The lowest level of a wheeled stainless shelf cage is a thin sheet deck lying on a rectangular base frame. Two of these members support the deck between the frame's ends.

Requirements:
- Spans 520 mm between the flat inner faces of two side rails, which are 30 mm deep with corners of 2.5 mm radius, and is fixed to both.
- Sits 140 mm from the frame's middle; its twin is 140 mm on the other side.
- Top level with the rails' tops, so that the deck lies flat and can be fixed to it. Nothing below the rails' undersides.
- The deck is 840 mm long and carries 1,200 N. About a third of that, 400 N, falls on each member.
- Hot alkaline washing every day; no trapped water.
- 1,200 needed a year.

The load is light, so the section follows from the depth allowed. Rectangular 304 tube of 15 × 30 × 1.5 mm, set on edge, uses the full 30 mm of the side rails and ends flush with them above and below.

Under 400 N spread over 520 mm, the stress is 400 × 520 / 8 / 873 mm³ = 30 MPa. Yield is about 210, so a heavy box in the middle is no worry either. The 15 mm width gives the deck a flat seat that can be stitch welded from below along both sides.

The ends are sawn square to 520 mm, because they meet flat faces. Only at the top and bottom walls do the rails' rounded corners leave a groove, up to 2.5 mm wide. The weld fills it, and is ground flush on top before the deck goes on. Once both are welded, the tube is closed. Two 6 mm holes in the underside, 25 mm from the ends, vent it during welding and drain it after washing.

The part in CadQuery (millimetres):

```python
"""Cross member, along x about its own middle; its top, under the deck, is at z = 15."""

import cadquery as cq

BASE_W = 600
RAIL_W = 40
CROSS_L = BASE_W - 2 * RAIL_W
DRAIN_D, DRAIN_IN = 6, 25  # two under each hollow, near its ends, to vent, rinse and drain it
BEARER_WALL = 1.5
BEARER_W, BEARER_H, BEARER_R = 15, 30, 2.5  # the same tube as the bearers that carry the cage's shelves
CROSS_HOLES = [(CROSS_L / 2 - DRAIN_IN, DRAIN_D)]
length = CROSS_L
w = BEARER_W
h = BEARER_H
wall = BEARER_WALL
r = BEARER_R
holes = CROSS_HOLES

hollow = cq.Workplane("XY").box(length, w - 2 * wall, h - 2 * wall).edges("|X").fillet(r - wall)
tube = cq.Workplane("XY").box(length, w, h).edges("|X").fillet(r).cut(hollow)
for x, d in holes:
    drains = (
        cq.Workplane("XY", origin=(0, 0, -h / 2))
        .pushPoints([(-x, 0), (x, 0)])
        .circle(d / 2)
        .extrude(h / 2)
    )
    tube = tube.cut(drains)

result = tube
```
